- An elastic cord runs over the back of a gloved finger and pulls it straight. This part ties the cord's end to the fingertip.
- Finger: 20 mm in diameter over the glove. The part slides on from the tip and is glued on; at most 8 mm of the finger's length is free for it.
- Cord: 4 mm, arriving along the back of the finger. It ends in a 7 mm knot on the side toward the fingertip.
- Load: 20 N in a fist, 40 N in test, toward the hand.
- The finger pad must still reach what it grips, and the fingers lie side by side, so bulk below and beside the finger is unwelcome.
- Dry indoor use. 30 a year, with no money for moulds.

All the features can lie in one flat profile, so I laser-cut the ring from 6 mm MDF. It needs no tooling, and the bore takes glue once the laser's soot is rubbed off.

The 20 mm bore matches the finger. A notch 4.2 mm wide and deep opens from the bore at the back. The 4 mm cord lies in it, and the 7 mm knot bears on the front face.

The wall is 3 mm at the sides and under the pad, so the ring is 26 mm wide. Over the notch another 3 mm bridges the cord. Even if all 40 N turned outward, the bridge's two ends would see 40/(2 × 3 × 6) = 1.1 MPa in shear.

The bore less the notch leaves about 350 mm² for glue, or 0.11 MPa on average at 40 N. But the cord pulls 12 mm off the bore's axis and tips the ring, so beside the notch the glue sees about four times that, 0.45 MPa. A flexible polyurethane glue bears over 1 MPa in shear; its hold on the glove is for the 40 N test to show.

Outside are eight flats with 0.6 mm corners. The ring still stands 3 mm proud on each side, and that spreads the fingers a little in a fist.

The model, in build123d:

```python
"""Tip ring."""

import math
from collections import namedtuple
from build123d import *

Digit = namedtuple("Digit", "knuckle slope guide lean pitch roll joints lift ring girth seams")
LONG_FINGER = (10, 0, (12, 36), (22, 0), 5.5, (10.5, 11.2, 10), (-1, 24))
DIGITS = {
    "thumb": Digit((-52.5, 3.5, 138), -16, (-56, 5, 155.3), -19, 18, 28, (15.5,), (31, -6), 4.5, (10.5, 10.7, 10.5), (-1,)),
    "index": Digit((-26, -3, 166), 4, (-24.5, 2, 195), -2, *LONG_FINGER),
    "middle": Digit((-1, -3, 168), 6, (6, 2, 199.5), 11.5, *LONG_FINGER),
    "ring": Digit((18, -3, 160), 12, (28, 2, 184.5), 24, *LONG_FINGER),
    "little": Digit((34, 0, 148.5), 12, (42.5, 2, 161), 54, 5, 0, (8, 20), (22, -13), 5, (9.5, 9.7, 9), (-2.5, 12.3)),
}
MDF = 6
RING_WIDTH = {"index": 26, "little": 26, "thumb": 27}
RING_WALL, RING_CROWN, RING_FLAT = 3, 3, 8.5
CORD_NOTCH = 4.2  # open to the bore
CORNER = 0.6
name = "index"

bore, half = DIGITS[name].girth[2], RING_WIDTH[name] / 2
crown, sole, facet = bore + CORD_NOTCH + RING_CROWN, bore + RING_WALL, math.tan(math.radians(22.5))
side = [(RING_FLAT / 2, -crown), (half, -half * facet), (half, sole * (1 + facet) - half), (sole * facet, sole)]
with BuildPart() as ring:
    with BuildSketch() as face:
        Polygon(*side, *((-x, y) for x, y in side[::-1]), align=None)
        fillet(face.vertices(), CORNER)
        Circle(bore, mode=Mode.SUBTRACT)
        with Locations((0, -bore)):
            SlotOverall(2 * CORD_NOTCH, CORD_NOTCH, rotation=90, mode=Mode.SUBTRACT)
    extrude(amount=MDF)

result = ring.part
```
